Six infrared floor sensors per robot watch for stair edges from under the body, four of them at its corners. Design the bracket that holds one of these four; 40 a year, all alike.

Use the robot's upright axis and the floor as datum, with r pointing outward. The bracket hangs from the flat underside of a steel plate at z 80, which has two M4 threads at r 116, 14 mm to either side of the bracket's middle.

The sensor's mounting face is centred at r 131, z 66. Its beam points outward, 60 degrees from straight down. The sensor has two ears with holes 37 mm apart, for 2.9 mm tapping screws, and weighs 4 g.

Depending on the corner, a screw head 9.5 mm across (at r 117, 3.3 mm off centre), a 10 mm drain tube (at r 113, 0.7 mm off centre) or nothing comes down through the middle. The bracket must clear both. Expect mopped floors and splashes.

The load is a few grams, so the angle and the obstacles set the shape. Sintered PA12 gives the slanted face without machining, and water does not corrode it.

The body is a wedge, 45 mm wide, whose front face is square to the beam. At 60 degrees from a height of 66 mm, the beam meets the floor 66 x tan 60° = 114 mm further out. Two 2.3 mm pilot holes, 9 mm deep, take the sensor's tapping screws straight into the nylon.

Behind the wedge, a 5 mm flange lies against the plate and takes the two M4 screws. An 18 mm wide notch through its middle passes the screw head or the drain tube, so one bracket serves all four corners. It leaves two separate feet, each with its own screw.

The part in build123d (millimetres):

```python
"""Sensor mount. A wedge under the steel plate, which aims a floor sensor out from under the body.

The origin is on the robot's upright axis, at the floor; outward (r) is -y.
"""

from build123d import *

BASE_Z = 80
CLIFF_Z, CLIFF_EARS = 66, 37  # Sharp GP2Y0A: two holes 37 apart
CORNER_R = 131
CORNER_TILT = 60
MOUNT_T, MOUNT_SCREWS = 5, [(x, 15 - CORNER_R) for x in (-14, 14)]
PCB_T = 1.6
CLEAR = {2.2: 2.6, 2.5: 2.9, 2.9: 3.4, 3: 3.4, 3.5: 4, 4: 4.5, 5: 5.5, 8: 9}  # clearance holes
PILOT = {2.2: 1.7, 2.9: 2.3, 3.5: 2.8}  # for tapping screws in nylon
UP = (0, 0, 1)
DOWN = (0, 0, -1)
UNDER = (Align.CENTER, Align.CENTER, Align.MAX)
CUT = Mode.SUBTRACT
SIDES = (1, -1)


def seat(point, outward):
    """Where a screw's head bears: z points out of the work."""
    return Location(Plane(origin=point, z_dir=outward))


def sunk(places, depth):
    return [place * Pos(0, 0, -depth) for place in places]


def flat_seats(points, z, outward=UP):
    return [seat((x, y, z), outward) for x, y in points]


CORNER_BEAM = Pos(0, -CORNER_R, CLIFF_Z) * Rot(180 - CORNER_TILT, 0, 0)  # z is the beam


def on_each(frames, places):
    return [frame * place for frame in frames for place in places]


MOUNT_SEATS = flat_seats(MOUNT_SCREWS, BASE_Z - MOUNT_T, DOWN)
CLIFF_SEATS = flat_seats([(s * CLIFF_EARS / 2, 0) for s in SIDES], PCB_T)


def holes(places, d, depth, above=0):
    with Locations(*sunk(places, -above)):
        Cylinder(d / 2, depth + above, align=UNDER, mode=CUT)


def block(x0, x1, y0, y1, z0, z1, mode=Mode.ADD):
    with Locations(((x0 + x1) / 2, (y0 + y1) / 2, (z0 + z1) / 2)):
        Box(abs(x1 - x0), abs(y1 - y0), abs(z1 - z0), mode=mode)


def outline(plane, points, round_by=0):
    with BuildSketch(plane) as s:
        with BuildLine():
            Polyline(*points, close=True)
        make_face()
        if round_by:
            fillet(s.vertices(), round_by)
    return s.sketch


def wedge(beam, heel):
    """The outline, in y and z, of the block that a floor sensor is screwed to."""
    brow, toe = ((beam * Pos(0, v, 0)).position for v in (7, -7))
    return [(brow.Y, BASE_Z), (brow.Y, brow.Z), (toe.Y, toe.Z), (heel, toe.Z), (heel, BASE_Z)]


heel, back, half = 9 - CORNER_R, MOUNT_SCREWS[0][1] + 6, CLIFF_EARS / 2 + 4
with BuildPart() as p:
    extrude(outline(Plane.YZ, wedge(CORNER_BEAM, heel)), amount=half, both=True)
    block(-half, half, heel, back, BASE_Z - MOUNT_T, BASE_Z)
    block(-9, 9, heel - 1, back, CLIFF_Z - 10, BASE_Z, CUT)  # clears the screw head or the drain tube
    holes(on_each([CORNER_BEAM], sunk(CLIFF_SEATS, PCB_T)), PILOT[2.9], 9)
    holes(MOUNT_SEATS, CLEAR[4], MOUNT_T)

result = p.part
```
